At each end of a heated bed, cartridges must be kept from sliding out of their bores, and their wires kept off a sheet-metal edge.

- The part lies against the outside of a sheet wall. Heights are from the bed's underside, and positions across from its middle.
- Behind the wall's holes end a 10 mm sheath at 0 and a 6 mm sheath at −11, both at height 8.5 and 0.1 mm inside the wall's outer face; the 10 mm one is at one end only. They must not be pressed.
- Each sheath's wires leave in a sleeve 2.8 mm across. Plugs are already on the wires when this part is fitted.
- M3 screws are at −19 and 10, height 8.5.
- The wall is flat from height 1. Insulation begins at height 19.
- Wires carry 230 V at one end. Temperature reaches 145 °C at the bed and 200 °C at the 10 mm sheath.
- Quantity: 3,000 a year, one pattern for both ends.

The part touches hot metal and mains wires at once, so it has to insulate at up to 200 °C. Mica sheet does both, and a flat plate 2 mm thick can be punched with a hardened punch and die in one stroke. A steel-rule die would crack and split rigid mica this thick.

Wires with plugs on them cannot be threaded through holes. Two slots, 3.5 mm wide and open at the bottom, let the plate drop over the sleeves from above. They end at height 10.25, just over the sleeves.

The slots are narrower than either sheath, so the plate overlaps the smaller one by 1.25 mm a side and holds it in. It rests on the wall, not on the sheaths, and the 0.1 mm gap keeps them unloaded.

The plate is 39 x 17 mm, from height 1 to 18, between the wall's bend and the insulation. Two 3.4 mm holes take the screws.

The model, in FreeCAD:

```python
"""Keeper. Drops over the leads, guards them from the sheet wall's edge, and shuts the cartridges in without loading them"""

import FreeCAD as App
import Part
from FreeCAD import Vector

CLEAR = {3: 3.4, 4: 4.5}
BED_AXIS = 8.5
HEATER_ACROSS = 0
FUSE_ACROSS = -11
LEAD_SLOT = 3.5
KEEPER_SCREWS = [(-19, BED_AXIS), (10, BED_AXIS)]
KEEPER_X = (-24, 15)
KEEPER_Z = (1, 18)
KEEPER_T = 2
PAD_R = 1


def rounded_box(x, y, width, height):
    box = Part.makeBox(width, height, KEEPER_T, Vector(x, y, 0))
    upright = [e for e in box.Edges if abs(e.CenterOfMass.z - KEEPER_T / 2) < 1e-6]
    return box.makeFillet(PAD_R, upright)


def end_plate(top):
    return rounded_box(KEEPER_X[0], KEEPER_Z[0], KEEPER_X[1] - KEEPER_X[0], top - KEEPER_Z[0])


keeper = end_plate(KEEPER_Z[1])

slot_length = 2 * BED_AXIS + LEAD_SLOT
for across in (HEATER_ACROSS, FUSE_ACROSS):
    keeper = keeper.cut(rounded_box(across - LEAD_SLOT / 2, -slot_length / 2, LEAD_SLOT, slot_length))

for x, y in KEEPER_SCREWS:
    keeper = keeper.cut(Part.makeCylinder(CLEAR[3] / 2, KEEPER_T, Vector(x, y, 0)))

result = keeper
Part.show(result)
```
